Job: drive or guide one end of a robot's track belt. Datum is the face of the driving flange, with plus pointing outward.
- Flange 78 mm across and 9 mm thick, with a 39.95 mm pilot. Behind it a fixed housing, 64 mm across, reaches to −10.
- A second wheel is clamped against this one at +25. Three metal bushes, 11.9 mm across on a 60 mm circle, pass through both and drive them.
- Belt 50 mm wide, centred at −6, with 86 round lugs of 4.5 mm radius at 20 mm pitch. Its cord lies 1.4 mm above the inner face. Axles are 620 mm apart.
- A metal disc on each side keeps the belt on: outside 160, bore 124, twelve 3.4 mm holes on a 136 mm circle.
- Peak torque 36 N·m. Mud and grit.
- Yearly need: 160.

The belt is 86 × 20 = 1,720 mm long, and two axle distances use 1,240 mm. That leaves 480 mm round the wheels, so each has 24 teeth and a radius of 480 / 2π − 1.4 = 75 mm.

I turn it from acetal rod, which is light and runs quietly against rubber and grit, then mill the grooves. They have a 5.5 mm radius, 1 mm more than the lugs, so dirt doesn't jam them.

The rim is 51 mm wide for the 50 mm belt. A 124 mm recess behind the 6 mm web goes round the fixed housing. The hub is 25 mm long to meet the second wheel. At peak torque each bush pushes with 36 / (3 × 0.03) = 400 N on 12 × 25 mm, or 1.3 MPa, which acetal bears easily.

The M3 threads for the discs lie midway between grooves, where the rim is thickest. Six 18 mm holes lighten the web.

The part in CadQuery (millimetres):

```python
"""Main wheel. Z runs outward along the axle from the robot's centre line; the driving flange's face, the brief's datum, is at Z = 156."""

import cadquery as cq

WHEEL_R, WHEEL_TEETH = 75, 24
BELT_W = 50
GROOVE_R = 5.5
MAIN_X = 150
WHEEL_W = BELT_W + 1
RING_BORE = 124
RING_PCD = 136
RING_SCREWS = 12
WEB_X = 156
DRIVE_PILOT = 40
DRIVE_PCD = 60
WHEEL_JOINT_X = 181
BUSH_D = 12
PITCH = {2: 0.4, 2.5: 0.45, 3: 0.5, 4: 0.7, 5: 0.8, 6: 1, 8: 1.25, 10: 1.5, 12: 1.5, 16: 1.5}


def at_z(z):
    return cq.Workplane("XY", origin=(0, 0, z))


def tapped(spots, size, depth):
    """Blind threads, drilled three pitches deeper."""
    drilled = depth + 3 * PITCH[size] * (1 if depth > 0 else -1)
    thread = spots.circle(size / 2).extrude(-depth)
    drill = spots.circle((size - PITCH[size]) / 2).extrude(-drilled)
    return thread.union(drill)


def ring_screws(z):
    return at_z(z).polarArray(RING_PCD / 2, 180 / WHEEL_TEETH, 360, RING_SCREWS)


def toothed_rim(r, teeth, start, end):
    grooves = at_z(start).polarArray(r, 0, 360, teeth).circle(GROOVE_R).extrude(end - start)
    return at_z(start).circle(r).extrude(end - start).cut(grooves)


def seat(z, d, depth):
    """A fitted bore with its 0.5 mm lead-in."""
    lead_in = cq.Solid.makeCone(d / 2 + 0.5, d / 2, 0.5, pnt=cq.Vector(0, 0, z))
    return at_z(z).circle(d / 2).extrude(depth).union(cq.Workplane(obj=lead_in))


inner, outer = MAIN_X - WHEEL_W / 2, MAIN_X + WHEEL_W / 2
wheel = (
    toothed_rim(WHEEL_R, WHEEL_TEETH, inner, outer)
    .cut(at_z(inner).circle(RING_BORE / 2).extrude(WEB_X - inner))
    .cut(at_z(WEB_X + 6).circle(RING_BORE / 2).extrude(outer - WEB_X - 6))
    .union(at_z(WEB_X).circle(39).extrude(WHEEL_JOINT_X - WEB_X))
    .cut(seat(WEB_X, DRIVE_PILOT, WHEEL_JOINT_X - WEB_X))
    .cut(
        at_z(WEB_X)
        .polarArray(DRIVE_PCD / 2, 0, 360, 3)
        .circle(BUSH_D / 2)
        .extrude(WHEEL_JOINT_X - WEB_X)
    )
    .cut(at_z(inner).polarArray(101 / 2, 30, 360, 6).circle(18 / 2).extrude(WHEEL_W))
    .cut(tapped(ring_screws(outer), 3, 7))
    .cut(tapped(ring_screws(inner), 3, -7))
)

result = wheel
```
